An air valve stands on a flat sub-base, and this piece seals the joint at up to 10 bar, from -5 to 50 °C; it must stay on the valve when that is lifted off. The valve's underside has a groove 1.5 mm wide and deep, its middle line running round ports 6 wide at 0, ±9.5 and ±19 mm from the centre, at 1.75 mm from their edges; the ports are 16 long, the central one 8.8 (in the valve it's opened out to 6.6 × 9.4, and the groove stays where it is). Two more base ports, 3.5 × 16 at ±27.25, may be live and must be shut off; there the recess is 1.5 deep all over, has no wall for 15.5 mm along its outer long side, and is backed by a flat porous plate. We need 50,000 a year.

One NBR moulding does all seven ports. The ports stand close, so neighbouring loops share a side and the gasket becomes a ladder.

The cord is 0.85 wide and 1.9 high in a 1.5 deep groove, so it's squeezed by 0.4 mm, or 21%. Its section of about 1.9 mm² leaves room to bulge in a groove of 2.25 mm². A foot 1.6 wide and 0.4 high is 0.1 wider than the groove and grips it, which keeps the gasket on the valve.

The two outer loops are closed by a 0.9 mm skin. It lies against the porous plate, so live air presses it onto a support instead of ballooning it. The skin also holds the outermost cord, which has no wall behind it: 10 bar pushes the 0.6 mm of cord above the skin outwards with 0.6 N per mm of length, but presses the 6.15 mm wide skin onto its support with 6 N per mm, so a friction of 0.1 is enough. The mould parts at the top of the foot, away from both sealing faces.

The part in CadQuery (millimetres):

```python
"""Base gasket, cord down; z = 0 is the groove's floor, 1.5 above the valve's underside."""

import cadquery as cq

PITCH = 9.5
PORT_W = 6
PORT_L = 16
SUPPLY_L = 8.8
BLANK_W = 3.5
WEB = PITCH - PORT_W
BLANK_X = 2.5 * PITCH + (WEB + BLANK_W) / 2
PORTS = [(i * PITCH, PORT_W, PORT_L if i else SUPPLY_L) for i in range(-2, 3)]
BLANKS = [(s * BLANK_X, BLANK_W, PORT_L) for s in (-1, 1)]
BLANK_T = 0.9
GROOVE_W = 1.5
CORD_W = 0.85
CORD_H = 1.9
CORD_FOOT = 0.4
TIGHT = 0.1


def port_loop(x, width, length, height, grow=0):
    """What the middle of the gasket's cord encloses round a port."""
    return (
        cq.Workplane("XY")
        .center(x, 0)
        .rect(width + WEB + grow, length + WEB + grow)
        .extrude(-height)
        .edges("|Z")
        .fillet(2 + grow / 2)
    )


def base_track(width, height):
    """A ladder round the seven ports."""
    track = cq.Workplane("XY")
    for window in PORTS + BLANKS:
        track = track.union(port_loop(*window, height, width))
    for window in PORTS + BLANKS:
        track = track.cut(port_loop(*window, height, -width))
    return track


def gasket():
    """A cord on a foot that grips in its groove"""
    cord = base_track(CORD_W, CORD_H)
    foot = base_track(GROOVE_W + TIGHT, CORD_FOOT)
    return cord.union(foot)


result = gasket()
for window in BLANKS:  # two closed windows, over the two outer base ports; the porous plates back them
    result = result.union(port_loop(*window, BLANK_T))
```
